Datum: the cylinder's axis and the barrel's end face.
- Closes an air cylinder of 180 mm bore and 194 mm outside diameter, at up to 0.9 MPa.
- Eight M12 tie bolts on a 110 mm radius, 45° apart from the top, pull it onto the barrel. A sleeve round each bolt ends 0.1 mm short of it.
- A mounting ring must slide over it afterwards. The ring's opening has a radius of 98 mm, widened to 12 mm round each bolt's centre.
- The piston comes to rest on it, 10 mm inside the barrel. The piston's nut and rod end stand 14 mm proud, 28 mm across.
- Air enters by a G1/4 elbow 36 mm above the axis.
- A valve tray is held by two M8 screws, 52 mm either side and 24 mm below the axis.
- Wet air; 80 a year.

Air pushes with 25,450 mm² x 0.9 = 22.9 kN, or 2.9 kN a bolt. I take S355 plate of 25 mm, laser cut the outline and turn both faces, so spigot, seal groove and seating face share one axis.

The outline is a 194 mm disc with eight lobes of 11 mm radius. A plain disc over the bolts wouldn't pass the ring; this leaves 1 mm all round. The lobes overhang the barrel, and the sleeves catch them before they bend far.

The spigot is 179.9 mm across and 10 mm long, with a groove for a 3 mm O-ring. The flange is 12 mm thick. A pocket 32 mm wide and 15.5 mm deep clears the rod end by 1.5 mm and leaves 6.5 mm of floor. Round it, a recess of 100 mm by 8 mm lets air from the port reach the piston while it rests on the rim. The two M8 threads stand outside that recess, blind in the full 22 mm.

The part in CadQuery (millimetres):

```python
"""Cover. z runs outward from the spigot's inner face, so the barrel's end face is at z = 10; +Y is up."""

import math
import cadquery as cq

FIT = 0.05  # running or locating play, off the shaft
G14 = 13.16
COARSE = {4: 0.7, 5: 0.8, 6: 1.0, 8: 1.25, 10: 1.5, 12: 1.75}
CLEAR = {4: 4.5, 5: 5.5, 6: 6.6, 8: 9, 10: 11, 12: 13}
SHOES = 8
TIE_R = 110
BORE = 180
BARREL_D = 194
SPIGOT_L = 10
SPIGOT_SEAL_D = 175.2
SEAL_W = 4
COVER_T, LOBE_R, LOBE_ROOT, COVER_PORT_R = 12, 11, 7, 36
COVER_RECESS_D = 100
COVER_RECESS = 8
NUT_POCKET_D = 32
NUT_POCKET = 15.5
TRAY_SCREWS = [(-52, -24), (52, -24)]


def half_section(section):
    return cq.Workplane("XZ").polyline([(d / 2, z) for d, z in section]).close()


def groove(d, root, z, width):
    return [(d, z - width / 2), (root, z - width / 2), (root, z + width / 2), (d, z + width / 2)]


def tapped(part, points, size, depth):
    """A blind thread, with its core hole 2 pitches deeper."""
    return (
        part.pushPoints(points).hole(size, depth)
        .pushPoints(points).hole(round(size - COARSE[size], 1), depth + 2 * COARSE[size])
    )


COVER_D = 2 * (TIE_R + LOBE_R + 0.5)
COVER = [(0, NUT_POCKET), (NUT_POCKET_D, NUT_POCKET), (NUT_POCKET_D, COVER_RECESS), (COVER_RECESS_D, COVER_RECESS), (COVER_RECESS_D, 0), (BORE - 2 * FIT, 0), *groove(BORE - 2 * FIT, SPIGOT_SEAL_D, SPIGOT_L / 2, SEAL_W),
         (BORE - 2 * FIT, SPIGOT_L), (COVER_D, SPIGOT_L), (COVER_D, SPIGOT_L + COVER_T), (0, SPIGOT_L + COVER_T)]


def cover_plan(height):
    return (
        cq.Workplane("XY")
        .circle(BARREL_D / 2)
        .extrude(height)
        .polarArray(TIE_R - LOBE_R, 0, 360, SHOES)
        .slot2D(4 * LOBE_R, 2 * LOBE_R)
        .extrude(height)
        .edges("|Z")
        .filter(lambda e: abs(math.hypot(e.Center().x, e.Center().y) - BARREL_D / 2) < 0.01)
        .fillet(LOBE_ROOT)
    )


TRAY_TAP = 10.5

cover = half_section(COVER).revolve(360, (0, 0), (0, 1))
cover = cover.faces("<Z").edges(cq.selectors.RadiusNthSelector(0)).chamfer(0.5)
cover = cover.faces("<Z").edges(cq.selectors.RadiusNthSelector(-1)).chamfer(1)
cover = cover.intersect(cover_plan(SPIGOT_L + COVER_T))

cover = (
    cover.faces(">Z").workplane(origin=(0, 0, 0))
    .polarArray(TIE_R, 0, 360, SHOES).hole(CLEAR[12])
    .pushPoints([(0, COVER_PORT_R)]).hole(G14)
)
cover = tapped(cover, TRAY_SCREWS, 8, TRAY_TAP)

result = cover
```
